- Carries one planet gear of a bevel differential and passes its spin out to a coloured pointer.
- Two per model, 400 a year. They lie on one line and spin in opposite directions.
- Places count outward from the middle of the differential:
  - a loose tube, bore 6, reaches 16.5 mm to each side of the middle and keeps both spindles in line;
  - planet gear, 16.6 to 34 mm, bore 6, held by a 2 mm spring pin at 30.5 mm;
  - bearing bush, 34.05 to 58 mm, bore 6;
  - pointer, 58.5 to 72 mm, bore 6, with an M3 cross screw at 63.5 mm, square to the spring pin. The screw passes through 3.2 mm clearance holes in the pointer and has no nut, so its thread is in the spindle.
- Nothing may stand out beyond the pointer, which already sweeps close to the board.
- Loads: 100 N sideways at the outer end; a hand on the pointer twists it with up to 2.5 N m.
- Running play about 0.06 mm, with a drop of oil.

Opposite spins rule out a single through rod, so each spindle stops 2 mm short of the middle. That leaves 4 mm between the two ends, and 14.5 mm of each inside the tube. The outer end is flush with the pointer at 72 mm, which makes the spindle 70 mm long.

It is bright bar of tempered 42CrMo4, cross-drilled, tapped M3 under the pointer, ground to 5.94 mm and nickel-plated. The weakest place is the M3 hole under the pointer, where about 5.9 mm³ of section modulus is left. With 100 N at 8.5 mm that is 850 / 5.9 = 144 MPa, which leaves a good reserve for a harder knock.

The spring pin needs only a plain 2 mm hole. A twist of 2.5 N m puts about 2,500 / 5.94 = 420 N on each of its two shear planes. The pin can be driven out again, so the gear comes off without harm to the spindle. There are no shoulders: gear, bush and pointer all slide over one diameter.

The model, in CadQuery:

```python
"""Planet spindle. z = 0 is its inner end, 2 mm out from the middle of the differential, and z points outward."""

import cadquery as cq

PLAY = 0.06  # off a thin shaft that runs in a reamed bore
EDGE = 0.4
M3 = 3  # tapped through the spindle; drawn as a plain hole
SHAFT_D = 6
BUSH_END = 58
PLANET_POINTER_AT = BUSH_END + 0.5
SPINDLE_AT = 2  # from the middle: the two spindles end inside the loose tube
POINTER_L = 13.5
POINTER_SCREW_AT = 5
CROSS_PIN_D = 2
CROSS_PIN_AT = 30.5
SPINDLE_L = PLANET_POINTER_AT + POINTER_L - SPINDLE_AT
SPINDLE_HOLE, SPINDLE_PIN = PLANET_POINTER_AT + POINTER_SCREW_AT - SPINDLE_AT, CROSS_PIN_AT - SPINDLE_AT


cross_pin_hole = (
    cq.Workplane("XZ", origin=(0, 0, SPINDLE_PIN))
    .circle(CROSS_PIN_D / 2)
    .extrude(SHAFT_D, both=True)
)
screw_hole = (
    cq.Workplane("YZ", origin=(0, 0, SPINDLE_HOLE))
    .circle(M3 / 2)
    .extrude(SHAFT_D, both=True)
)

spindle = (
    cq.Workplane("XY")
    .circle((SHAFT_D - PLAY) / 2)
    .extrude(SPINDLE_L)
    .faces("<Z or >Z")
    .edges()
    .chamfer(EDGE)
    .cut(cross_pin_hole)
    .cut(screw_hole)
)

result = spindle
```
